- Keeps water out of a camera head where a powder pipe leaves it under a screwed-on nozzle holder.
- Datum: the joint line between the head's two halves, and the pipe's centre line across it.
- The head's top has a notch from the joint line to 27.5 mm, 12 mm wide. The 10 mm pipe stands in it at 21.5 mm. Its M10 × 1 thread begins 7 mm below the head's top and screws into the holder, bedded in sealant.
- A 2 mm rubber cord seals the joint between the halves, 2.5 mm below the top. The notch cuts through that joint.
- The holder's underside has a recess over it, from −4 to 31.5 mm, 20 mm wide and 0.8 mm deep. Metal meets metal beside and behind it; at the front the head's top rounds off from 9 mm before the pipe's centre line.
- Damp air and splashed wash water; no pressure.
- 30 a year.

The notch is far larger than the pipe, because the pipe has to enter from the side. So the seal must bridge an open slot and still let the pipe through.

A flat piece of 1 mm EPDM does both, and EPDM stands water. In the 0.8 mm recess it is squeezed by a fifth, and the metal faces set that squeeze, not the fitter.

It measures 33.5 × 18 mm and laps the notch by 3 mm on every side, across the joint line too. To the recess's walls it keeps 1 mm, so the squeezed rubber has somewhere to go. The hole is 10 mm, the pipe's own size, so the sheet lies flat round it. It meets a thread there and touches only the crests, so it's the sealant in the thread that keeps water out along the pipe.

The gasket alone leaves one leak. Above the cord, the joint between the halves is bare metal, and water can creep 3 mm along it, under the gasket and into the notch. So before the halves are closed, the joint face gets a smear of sealant on both sides of the notch, 5 mm long, from the cord up to the top. The cord doesn't fill its groove, and water could run along beside it, so over the same lengths the cord is laid in sealant too. The holder is screwed down while the sealant is wet, so that none sets proud under the gasket. Parting the halves breaks this seal; the old sealant then comes off and fresh goes on.

I laser-cut it; a die isn't worth making for thirty.

The model, in OpenSCAD:

```openscad
// Holder gasket.

$fn = 96;

PIPE_D = 10;
PIPE_X = 21.5;
PIPE_NOTCH = 12;
GASKET_T = 1;

// [low, high] of the recess along x and y
HOLDER_RECESS = [
    [-4, PIPE_X + PIPE_NOTCH / 2 + 4],
    [-(PIPE_NOTCH / 2 + 4), PIPE_NOTCH / 2 + 4]
];
CLEARANCE = 1;
CORNER_R = 3;

eps = 0.01;

module rectangle(xs, ys, radius) {
    translate([xs[0] + radius, ys[0] + radius])
        offset(r = radius)
            square([xs[1] - xs[0] - 2 * radius, ys[1] - ys[0] - 2 * radius]);
}

// Sealant in the halves' joint, on both sides of the notch, carries the seal from this gasket down to the cord
module gasket() {
    difference() {
        linear_extrude(GASKET_T)
            rectangle(
                [HOLDER_RECESS[0][0] + CLEARANCE, HOLDER_RECESS[0][1] - CLEARANCE],
                [HOLDER_RECESS[1][0] + CLEARANCE, HOLDER_RECESS[1][1] - CLEARANCE],
                CORNER_R
            );
        translate([PIPE_X, 0, -eps])
            cylinder(d = PIPE_D, h = GASKET_T + 2 * eps);
    }
}

gasket();
```
